Inside a pool cleaner's dry housing, one part has to hold motor, battery and circuit board in place. Datum: motor axis and motor face, x toward the battery.

- The motor stands on a flange with a 41 mm rim, whose top is at −2.5 mm; a 36 mm boss rises from it. The rim must be held down against 5 N. The can is 35.8 mm across and 50 mm long.
- Three pillars with 2.4 mm holes, tops at −2.5 mm, stand at (−9, ±32) and (−35, 0).
- Battery: 19 × 74 × 68 mm, upright, centred at x = 29.8, its narrow ends half round. Two ribs at y = ±22, tops at −2.5 mm, carry the plate beneath it, and the housing's top presses it down through a foam pad.
- Board: underside at +65.5 mm, holes at (−26, ±23) and (7, ±29). Plugging in pushes it sideways with 20 N.
- The mount stays within a radius of 49.6 mm.
- The motor reaches about 55 °C.
- 30,000 a year, assembled from above.

A plate, 2.5 mm thick, drops over the motor. Its 36.4 mm hole passes the can and fits round the flange's boss. Three screws into the pillars hold motor and mount together. But rim and pillars are level, so a flat plate would touch the rim without pressing on it, and a rim 0.1 mm low would be loose by as much. So a ring 0.2 mm high, from 37.4 to 41 mm across, stands out under the hole's edge, and the screws press it on the rim. On a rim 0.1 mm low, the plate still bends by 0.1 mm. Count only a strip 10 mm wide and 15 mm long at each screw, and a stiffness of 2000 MPa after long warmth: 3 × 2000 × 13 × 0.1 / 15³ = 2.3 N, or 7 N from all three, against 5 N. In front, where no screw stands, the battery and its foam pad press the plate down.

The battery stands on the plate in a cradle 22 mm high, with 0.1 mm of play. The cradle's walls are broken into three pieces and leave the rest open for wires.

Four posts, 65.5 mm tall, carry the board above the motor. They taper from 10 to 7.5 mm and are cored from below, which keeps the wall near 1.7 mm and lets such long posts leave the mould. Of the 20 N, each takes 5 N: 5 × 65.5 / 80 = 4 MPa at the foot, and about 0.3 mm of sway. The plate's bend over the ring can also lean them: 0.2 mm over the 16 mm to the nearest screw makes about 0.8 mm at the top. The board's screws draw them back with some 13 N each, which adds 11 MPa at the foot; the plastic bears both.

Polypropylene with 30 % glass gives that stiffness at the motor's temperature. Injection moulding makes it all as one piece.

The model, in build123d:

```python
"""Motor mount. The motor's face, from which the brief measures heights, lies at z = 182.5."""

from math import atan2, cos, radians, tan
from build123d import *

WALL = 2.5
DRAFT = 1.5
RIB_DRAFT = 0.6
PILOT_D = 2.4
CLEAR_D = 3.4
SINK_D = 41
SINK_PILOT_D = 36
PRESS_H = 0.2  # rim and pillars are level, so a ring this high makes the screws press on the rim
MOTOR_Z = 182.5
MOUNT = [(41.4, 22, 3), (30.5, 39.2, 2), (-20, 39.2, 8), (-41, 18, 8)]
MOUNT_SCREWS, BOARD_SCREWS = [(-9, -32), (-9, 32), (-35, 0)], [(-26, -23), (-26, 23), (7, -29), (7, 29)]
PACK_X = 29.8
PACK_T = 19
PACK_W = 74
CRADLE_H = 22
BOARD_Z = 248


def outline(points, inset=0.0, radius=0.0):
    """A closed outline through (x, y) or (x, y, corner radius), moved inward by inset."""
    area = sum(a[0] * b[1] - a[1] * b[0] for a, b in zip(points, points[1:] + points[:1]))
    points = points if area > 0 else points[::-1]
    corners = []
    for before, here, after in zip(points[-1:] + points[:-1], points, points[1:] + points[:1]):
        p = Vector(*here[:2])
        a, b = (p - Vector(*before[:2])).normalized(), (Vector(*after[:2]) - p).normalized()
        turn, halving = atan2(a.cross(b).Z, a.dot(b)), Vector(-a.Y - b.Y, a.X + b.X).normalized()
        p, r, hand = p + halving * (inset / cos(turn / 2)), here[2] if len(here) > 2 else radius, 1 if turn > 0 else -1
        r = r and max(r - hand * inset, 0.3)
        run = r * tan(abs(turn) / 2)
        corners.append((p - a * run, p + halving * hand * r * (1 / cos(turn / 2) - 1), p + b * run) if r else (p,))
    edges = []
    for here, after in zip(corners, corners[1:] + corners[:1]):
        edges += [Edge.make_three_point_arc(*here)] if len(here) > 1 else []
        edges.append(Edge.make_line(here[-1], after[0]))
    return Wire(edges)


def stepped(points, levels, radius=0.0, plane=Plane.XY):
    """A loft of one outline through (height, inset) levels."""
    return Solid.make_loft([plane * (Pos(0, 0, z) * outline(points, inset, radius)) for z, inset in levels], ruled=True)


def drafted(points, z0, z1, inset=0.0, draft=DRAFT, radius=0.0, plane=Plane.XY):
    """An extrusion that narrows from z0 toward z1."""
    return stepped(points, [(z0, inset), (z1, inset + abs(z1 - z0) * tan(radians(draft)))], radius, plane)


def prism(points, z0, z1, inset=0.0, radius=0.0, plane=Plane.XY):
    return Solid.extrude(plane * (Pos(0, 0, z0) * Face(outline(points, inset, radius))), plane.z_dir * (z1 - z0))


def peg(x, y, d, z0, z1, draft=RIB_DRAFT, plane=Plane.XY):
    """A round boss or hole, d across at z0, that narrows toward z1."""
    at = Plane(plane.from_local_coords((x, y, z0)), x_dir=plane.x_dir, z_dir=plane.z_dir * (1 if z1 > z0 else -1))
    length = abs(z1 - z0)
    return Solid.make_cone(d / 2, d / 2 - length * tan(radians(draft)), length, at) if draft else Solid.make_cylinder(d / 2, length, at)


def bore(x, y, d, z0, z1, plane=Plane.XY):
    return peg(x, y, d, z0, z1, 0, plane)


def pilot(x, y, mouth, floor, plane=Plane.XY):
    """The cored hole for a tapping screw."""
    return peg(x, y, PILOT_D, mouth, floor, RIB_DRAFT, plane)


def rect(x0, x1, y0, y1):
    return [(x0, y0), (x1, y0), (x1, y1), (x0, y1)]


def both(half):
    """An outline from its half at +y."""
    return half + [(p[0], -p[1], *p[2:]) for p in reversed(half)]


def handed(points, side):
    return [(p[0], side * p[1], *p[2:]) for p in points]


CUT = Mode.SUBTRACT


def stepped_post(x, y):
    return peg(x, y, 10, MOTOR_Z, BOARD_Z, 1.1)


low, top = MOTOR_Z - WALL, MOTOR_Z + CRADLE_H
with BuildPart() as mount:
    add(prism(both(MOUNT), low, MOTOR_Z))
    add([bore(0, 0, SINK_PILOT_D + 0.4, low, MOTOR_Z), peg(0, 0, SINK_PILOT_D + 1.4, low, low + 0.6, 45)], mode=CUT)  # it goes over the motor
    add(bore(0, 0, SINK_D, low - PRESS_H, low) - bore(0, 0, SINK_PILOT_D + 1.4, low - PRESS_H, low))  # the ring that holds the motor's flange down
    back, front = PACK_X - PACK_T / 2 - 0.1, PACK_X + PACK_T / 2 + 0.1
    for side in (-1, 1):  # the pack's cradle
        add(drafted(handed([(back - 2, 12), (back, 12), (back, PACK_W / 2 + 0.1), (PACK_X + 1, PACK_W / 2 + 0.1), (PACK_X - 0.6, PACK_W / 2 + 2), (back - 2, PACK_W / 2 + 2)], side), MOTOR_Z, top, draft=RIB_DRAFT))
    add(drafted(rect(front, front + 1.9, -19, 19), MOTOR_Z, top, draft=RIB_DRAFT))
    for x, y in BOARD_SCREWS:
        add(stepped_post(x, y))
        add([peg(x, y, 6.6, low, BOARD_Z - 11, 1.1), pilot(x, y, BOARD_Z, BOARD_Z - 9.2)], mode=CUT)
    add([bore(x, y, CLEAR_D, low, MOTOR_Z) for x, y in MOUNT_SCREWS], mode=CUT)

result = mount.part
```
